Design the rotor that carries three swinging razors under a robotic mower, 20,000 a year. Take the spindle as axis and the hub's flange face as z 0, with down negative.

The hub has a 36 mm flange, a 14 mm spigot 2.8 mm long below it, and three M4 threads on R12.5. The razors are 35 × 18 × 0.6 mm and pivot on R74; their tips pass R100. Their lower faces run at z -10. Each turns on an M4 screw with a shoulder 6 mm in diameter and 1.2 mm long, which is changed several times a season.

A fixed guard lies above: its underside is at z 11 at R87 and comes down to z 1 at R105, where its teeth begin.

Speed is 3,000 rpm and peak torque 0.38 N·m. Each razor pulls outward with 20 N. Stones, wet clippings and sap are normal. Low drag matters, because the battery is small.

Stress from spinning is small: at R84 the rim runs at 26 m/s, which gives about 1 MPa of hoop stress in plastic. Stones and stiffness decide, so I take PA6-GF30, moulded in one piece.

The hub face lies well above the cutting plane. The disc is therefore dished: 3 mm thick, flat under the flange, then falling 5.8 mm between R30 and R60. The cone also makes it stiffer than a flat plate. A 14.1 mm bore centres it on the spigot, and three clearance holes take the screws.

The underside ends at z -8.8. With the 1.2 mm shoulder this puts the razors at the asked height, with 0.6 mm free above them to swing.

Screws that are changed often would wear out threads in plastic. Three bosses of 10.4 mm on R74 take brass inserts, set hot. The outer edge at R84 turns up into a smooth 2.4 mm rim, which stiffens the disc and still clears the guard.

The part in CadQuery (millimetres):

```python
"""Disc. Here z counts from the ground, at a cut of 45 mm; the hub's flange face, z 0 in the brief, lies at z 55."""

from math import radians, tan
import cadquery as cq

CUT_D = 200
DISC_R, DISC_Z, DISC_CENTRE_Z, DISC_T, DISC_SCREW_R = 84, 46.2, 52, 3, 12.5
HUB_SPIGOT = 14
RAZOR_L = 35
RAZOR_EYE = 9
RAZOR_R = CUT_D / 2 - RAZOR_L + RAZOR_EYE


def cone(d, height, draft=1):
    """A pin of diameter d at its foot that narrows by the draft angle toward its top."""
    return cq.Solid.makeCone(d / 2, d / 2 - height * tan(radians(draft)), height)


disc = (
    cq.Workplane("XZ")
    .polyline([
        (HUB_SPIGOT / 2 + 0.05, DISC_CENTRE_Z),
        (30, DISC_CENTRE_Z),
        (60, DISC_Z),
        (DISC_R, DISC_Z),
        (DISC_R - 0.1, DISC_Z + 6),
        (DISC_R - 2.4, DISC_Z + 6),
        (DISC_R - 2.6, DISC_Z + DISC_T),
        (60.3, DISC_Z + DISC_T),
        (30.3, DISC_CENTRE_Z + DISC_T),
        (HUB_SPIGOT / 2 + 0.05, DISC_CENTRE_Z + DISC_T),
    ])
    .close()
    .revolve(360, (0, 0, 0), (0, 1, 0))
)

pins = (
    cq.Workplane("XY", origin=(0, 0, DISC_Z + 1))
    .polarArray(RAZOR_R, 0, 360, 3)
    .eachpoint(cone(10.4, 7), useLocalCoordinates=True)
)
pin_holes = (
    cq.Workplane("XY", origin=(0, 0, DISC_Z))
    .polarArray(RAZOR_R, 0, 360, 3)
    .circle(5 / 2)
    .extrude(8)
)
screw_holes = (
    cq.Workplane("XY", origin=(0, 0, DISC_CENTRE_Z))
    .polarArray(DISC_SCREW_R, 60, 360, 3)
    .circle(4.3 / 2)
    .extrude(DISC_T)
)

result = disc.union(pins).cut(pin_holes).cut(screw_holes)
```
